Design the tray of a walking robot's middle segment; three are needed a year. Legs hang under it, a circuit board sits in it, and a hinge is bolted to each end. A separate beam between the ends carries the body's bending.

From the centre of the underside, x forward:
- Envelope 100 × 200 × 68 mm high; a cover closes sides and top, with M3 screws at y ±93, height 38, in both ends.
- Legs: M3 at x ±9, y ±86 and ±94. A foot pushes up with 15.5 N.
- Hinges: M4 on the centre line, at heights 36 and 52 in front, 40.5 and 56.5 behind.
- Board standoffs, pressed into 4.2 mm holes: x ±27, y ±35.
- Cable bracket: M3 at y ±40.
- Cables enter from below through two 14 mm grommets.
- Front: an upright 25-pole socket at y 35, height 36, fixings 47 mm apart.

Floor and two end walls are all that the neighbours need, so one sheet bent to a U does the job, and the open sides give access to the leg screws. I use 2 mm 5052, which takes an inside radius of one thickness; 6061-T6 could crack there.

The beam between the hinges spares the walls the body's bending. They only get clamped between hinge and beam, through 4.5 mm holes. The foot's 15.5 N goes straight into the floor through four screws a leg.

The socket's cut-out is 11.4 × 42.5 mm, with 3.1 mm holes for its posts. Two 18 mm grommet holes stand at x −28, y ±52, clear of the board's standoffs. The cable bracket's holes are 4.2 mm, for clinch nuts. The blank is laser-cut and bent, the remaining holes are drilled afterwards, and then it is painted.

CAD program (OpenSCAD, mm):

```openscad
// Chassis.

$fn = 96;
eps = 0.01;

DECK_Z = 107;
FRONT = 1;
BACK = -1;
CLEARANCE_3 = 3.4;
CLEARANCE_4 = 4.5;
MOUNT_HALF = 9;
MOUNT_ROWS = [-4.5, -12.5];
FACE_Y = 98.5;
BRIDGE_Z = 132;
STRIP_T = 3;
BEARING_STRIP_T = 4;
POST_H = 30;
HINGE_FLANGE_T = 1;
STRIP_GAP = 0.5;
STEP = STRIP_T + HINGE_FLANGE_T + STRIP_GAP;  // the rear hinge's holes stand this much higher than the front one's
LOW_MID = BRIDGE_Z + BEARING_STRIP_T + POST_H / 2;
HIGH_MID = LOW_MID + STEP;
ROOT_HALF = 8;
BOX_L = 100;
BOX_W = 200;
BOX_H = 68;
CHASSIS_T = 2;
COVER_SCREW_Y = 93;
COVER_SCREW_Z = 38;
HIP_SPOTS = [for (s = [1, -1], x = [MOUNT_HALF, -MOUNT_HALF], z = MOUNT_ROWS) [x, s * (FACE_Y + z)]];
GROMMET_SPOTS = [[-28, 52], [-28, -52]];
GROMMET_HOLE = 18;
CLINCH_HOLE_3 = 4.2;
DSUB_Y = 35;
DSUB_Z = 36;
DSUB_FIX = 47;
DSUB_CUTOUT = [11.4, 42.5];
JACK_HOLE = 3.1;
SADDLE_W = 62;
SADDLE_SPOTS = [for (s = [1, -1]) [0, s * (SADDLE_W / 2 + 9)]];
STANDOFF_D = 4.2;
BOARD_HOLES = [for (x = [35, -35], y = [27, -27]) [x, y]];
BOX_STANDOFFS = [for (p = BOARD_HOLES) [p[1], p[0]]];

function root_spots(mid) = [for (s = [1, -1]) [0, mid + s * ROOT_HALF]];

COVER_SPOTS = [for (s = [1, -1]) [s * COVER_SCREW_Y, COVER_SCREW_Z]];
JACK_SPOTS = [for (s = [1, -1]) [DSUB_Y, DSUB_Z + s * DSUB_FIX / 2]];

module rounded_rectangle(size, r) {
    offset(r = r)
        square([size[0] - 2 * r, size[1] - 2 * r], center = true);
}

// The section of a sheet bent to a U, its inner radius one thickness.
module channel(width, height, t) {
    difference() {
        translate([0, height])
            rounded_rectangle([width, 2 * height], 2 * t);
        translate([0, height])
            rounded_rectangle([width - 2 * t, 2 * (height - t)], t);
        translate([-width, height])
            square([2 * width, height + eps]);
    }
}

module floor_holes(spots, d) {
    for (p = spots)
        translate([p[0], p[1], -eps])
            cylinder(d = d, h = CHASSIS_T + 2 * eps);
}

// Places a profile, drawn in y and z, as a cutter through the front or back wall.
module through_wall(way) {
    translate([way * (BOX_L - CHASSIS_T) / 2, 0, 0])
        rotate([90, 0, 90])
            linear_extrude(CHASSIS_T + 2 * eps, center = true)
                children();
}

module wall_holes(spots, way, d) {
    through_wall(way)
        for (p = spots)
            translate(p)
                circle(d = d);
}

module chassis() {
    difference() {
        rotate([90, 0, 0])
            linear_extrude(BOX_W, center = true)
                channel(BOX_L, BOX_H, CHASSIS_T);

        floor_holes(HIP_SPOTS, CLEARANCE_3);
        floor_holes(GROMMET_SPOTS, GROMMET_HOLE);
        floor_holes(BOX_STANDOFFS, STANDOFF_D);
        floor_holes(SADDLE_SPOTS, CLINCH_HOLE_3);

        for (way = [FRONT, BACK])
            wall_holes(COVER_SPOTS, way, CLEARANCE_3);
        wall_holes(root_spots(LOW_MID - DECK_Z), FRONT, CLEARANCE_4);
        wall_holes(root_spots(HIGH_MID - DECK_Z), BACK, CLEARANCE_4);

        wall_holes(JACK_SPOTS, FRONT, JACK_HOLE);
        through_wall(FRONT)
            translate([DSUB_Y, DSUB_Z])
                rounded_rectangle(DSUB_CUTOUT, 2);
    }
}

chassis();
```
